The last piece of an alto saxophone's bell opens the tube to the air. Measure everything from the plane where the bell tube ends.

- The bell tube is brass, 80 mm outside with a 0.8 mm wall; it widens to that from 75 mm over its last 52 mm. Its outside is tapered down to a thin edge over the last 2.5 mm.
- A ring of 3 mm wire finishes the rim. It is 112.1 mm inside, and its centre lies 34 mm beyond the plane.
- The bore must run on from the tube without a step and widen smoothly to the ring.
- Both joints are made by torch at 650 to 750 °C; the one to the tube must be airtight at 0.025 bar.
- It takes knocks when the instrument is set down, and meets moist breath.
- 600 a year.

The piece is round about one axis, so I spin it from 0.8 mm C260 sheet, which is soft enough to spin and matches the tube's wall. It is silver plated after soldering.

The outside grows from 80 to 112 mm over 34 mm. It starts nearly in line with the tube and ends about 15° from flat, so most of the widening comes close to the rim.

At the throat the wall is feathered over 2.5 mm and laps over the tube's taper. That is about three wall thicknesses, enough for silver solder, and the bore stays smooth. Spinning leaves a clamped lip at the throat; it is bored away before the taper is cut.

The 112 mm edge fits inside the wire ring with 0.05 mm for solder at its outer corner; from there the gap opens to 0.4 mm at the bore, as the cut edge leans away from the round wire. The cut edge ends 0.7 mm below the wire's crown, so this joint has to be filled and dressed with care.

The part in OpenSCAD (millimetres):

```openscad
// Bell flare.

$fn = 180;

WALL = 0.8;
SCARF = 2.5;  // at the throat the flare and the tube are both feathered over this width, and lap within the wall
BELL_LEG = 52;  // the bell's last leg, which the flare continues
BELL_RADII = [37.5, 40];
FLARE_LENGTH = 34;
RIM_D = 118;
RIM_WIRE = 3;
FLARE_STEPS = 60;

throat = BELL_RADII[1];
rim = RIM_D / 2 - RIM_WIRE;
curve = [
    [throat, 0],
    [throat + 2.5, FLARE_LENGTH * 0.65],
    [rim - 11, FLARE_LENGTH - 3],
    [rim, FLARE_LENGTH]
];

function bezier(p, t) =
    pow(1 - t, 3) * p[0]
    + 3 * t * pow(1 - t, 2) * p[1]
    + 3 * t * t * (1 - t) * p[2]
    + pow(t, 3) * p[3];

function bezier_tangent(p, t) =
    let (d = pow(1 - t, 2) * (p[1] - p[0])
           + 2 * t * (1 - t) * (p[2] - p[1])
           + t * t * (p[3] - p[2]))
    d / norm(d);

// Points [radius, z] of the flare from the throat to the rim, so far inside its outer face.
function flare_line(inset = 0) = [
    for (k = [0 : FLARE_STEPS])
        let (p = bezier(curve, k / FLARE_STEPS), t = bezier_tangent(curve, k / FLARE_STEPS))
        [p[0] - inset * t[1], p[1] + inset * t[0]]
];

THROAT_SCARF = [BELL_RADII[1] - (BELL_RADII[1] - BELL_RADII[0]) * SCARF / BELL_LEG, -SCARF];

module flare() {
    outside = flare_line();
    inside = flare_line(WALL);
    rotate_extrude()
        polygon(concat(
            outside,
            [for (k = [FLARE_STEPS : -1 : 0]) inside[k]],
            [THROAT_SCARF]
        ));
}

flare();
```
